Design the cover that houses the air inlet and filters on the flat face of a 200 mm wide pillar. Datum: the cover's lower edge, on the pillar's centre line, with depth measured off the pillar.

The pillar has M5 threads 79 mm either side, at heights 40, 260 and 480. Inside sits a filter set, 126 mm wide over its fittings. Its bowls and knob span heights 295 to 472, and its gauge stands 88 mm off the pillar. Users must read the gauge, turn the knob and reach the bowls. Two 6 mm drain hoses run down from the bowls and out under the cover.

A lockable valve of 0.5 kg sits on the outside at height 165. It has M5 screws 36 mm either side and two 18 mm fittings that pass inward 14 mm either side. A hose elbow with an M16 thread enters from the right at height 545, 42 mm off the pillar. A separate lid closes the top. Indoors, oil mist; 20 a year.

This is a light cover that must also carry a hand valve, so it is one strip of 1.2 mm DC01, laser-cut and folded to a hat section. Four folds give it stiffness and two flanges for the pillar's screws. At 20 a year no press tool pays.

- **Depth 95 mm.** The inner face lies 93.8 mm off the pillar, which leaves 5.8 mm over the gauge.
- **Width 136 mm,** which leaves 3.8 mm on each side of the filter set, with 20 mm flanges. The 5.5 mm screw holes then lie about mid-flange.
- **Height 570 mm.** This covers the inlet at 545.
- **Window 100 × 250 mm,** from height 255 to 505, with 12 mm corners. It opens the knob, the gauge and both bowls without taking the cover off.
- **Valve holes.** Two of 20 mm clear the fittings, and two of 5.5 mm take the screws.
- **Side hole.** 16.5 mm, for the inlet's thread.

The bottom stays open for the drain hoses.

CAD program (FreeCAD, mm):

```python
"""Service panel. Hat section; its face lies on z = 0 and its flanges on the pillar. Seen from the front, x runs to the left."""

import math

import FreeCAD as App
import Part
from FreeCAD import Vector

SHEET = 1.2
BEND_R = 1.5
CLEAR = {4: 4.5, 5: 5.5, 6: 6.6, 8: 9, 10: 11, 12: 13.5, 16: 16.5, 20: 22}
BUSH_HOLE = 20
PANEL_WIDE = 136
PANEL_HIGH = 570
PANEL_DEEP = 95
PANEL_FLANGE = 20
PANEL_SCREWS = [(x, y) for x in (-79, 79) for y in (40, 260, 480)]
INLET_AT = (545, 42)
LOCKOUT_Y, LOCKOUT_PORT, LOCKOUT_SCREW = 165, 14, 36
SERVICE_WIDE, SERVICE_HIGH, SERVICE_R, SERVICE_Y = 100, 250, 12, 380  # window for the knob, the gauge and both bowls


def outline(*corners):
    """A flat shape through corners (x, y) or (x, y, radius)."""
    points = [Vector(c[0], c[1], 0) for c in corners]
    arcs, ends = [], []
    for i, c in enumerate(corners):
        p = points[i]
        if len(c) < 3:
            arcs.append(None)
            ends.append((p, p))
            continue
        r = c[2]
        a = (points[i - 1] - p).normalize()
        b = (points[(i + 1) % len(points)] - p).normalize()
        half = a.getAngle(b) / 2
        start = p + a * (r / math.tan(half))
        end = p + b * (r / math.tan(half))
        middle = p + (a + b).normalize() * (r / math.sin(half) - r)
        arcs.append(Part.Arc(start, middle, end).toShape())
        ends.append((start, end))
    edges = []
    for i, arc in enumerate(arcs):
        if arc:
            edges.append(arc)
        edges.append(Part.LineSegment(ends[i][1], ends[(i + 1) % len(ends)][0]).toShape())
    return Part.Face(Part.Wire(edges))


def channel(wide, high, t, r, lip=0):
    """Folded section with its back on y = 0 and its legs up; a lip turns in, or out if it is negative."""
    x = wide / 2
    outer, inner = [(x, 0, r + t), (x, high)], [(x - t, high), (x - t, t, r)]
    if lip > 0:
        outer, inner = [outer[0], (x, high, r + t), (x - lip, high)], [(x - lip, high - t), (x - t, high - t, r), inner[1]]
    if lip < 0:
        outer, inner = [outer[0], (x, high - t, r), (x - lip, high - t)], [(x - lip, high), (x - t, high, r + t), inner[1]]
    right = outer + inner
    return outline(*right, *[(-c[0], *c[1:]) for c in reversed(right)])


section = channel(PANEL_WIDE, PANEL_DEEP, SHEET, BEND_R, -PANEL_FLANGE)
piece = section.rotated(Vector(0, 0, 0), Vector(1, 0, 0), 90).extrude(Vector(0, PANEL_HIGH, 0))

cuts = []
for x, y in PANEL_SCREWS + [(s * LOCKOUT_SCREW, LOCKOUT_Y) for s in (-1, 1)]:
    cuts.append(Part.makeCylinder(CLEAR[5] / 2, PANEL_DEEP + 2, Vector(x, y, -1)))
for s in (-1, 1):
    cuts.append(Part.makeCylinder(BUSH_HOLE / 2, PANEL_DEEP + 2, Vector(s * LOCKOUT_PORT, LOCKOUT_Y, -1)))

x, low, top = SERVICE_WIDE / 2, SERVICE_Y - SERVICE_HIGH / 2, SERVICE_Y + SERVICE_HIGH / 2
window = outline((-x, low, SERVICE_R), (x, low, SERVICE_R), (x, top, SERVICE_R), (-x, top, SERVICE_R))
cuts.append(window.extrude(Vector(0, 0, SHEET)))

cuts.append(Part.makeCylinder(
    CLEAR[16] / 2, 4 * SHEET,
    Vector(-PANEL_WIDE / 2 - 2 * SHEET, INLET_AT[0], PANEL_DEEP - INLET_AT[1]), Vector(1, 0, 0)))

result = piece.cut(cuts).removeSplitter()
Part.show(result)
```
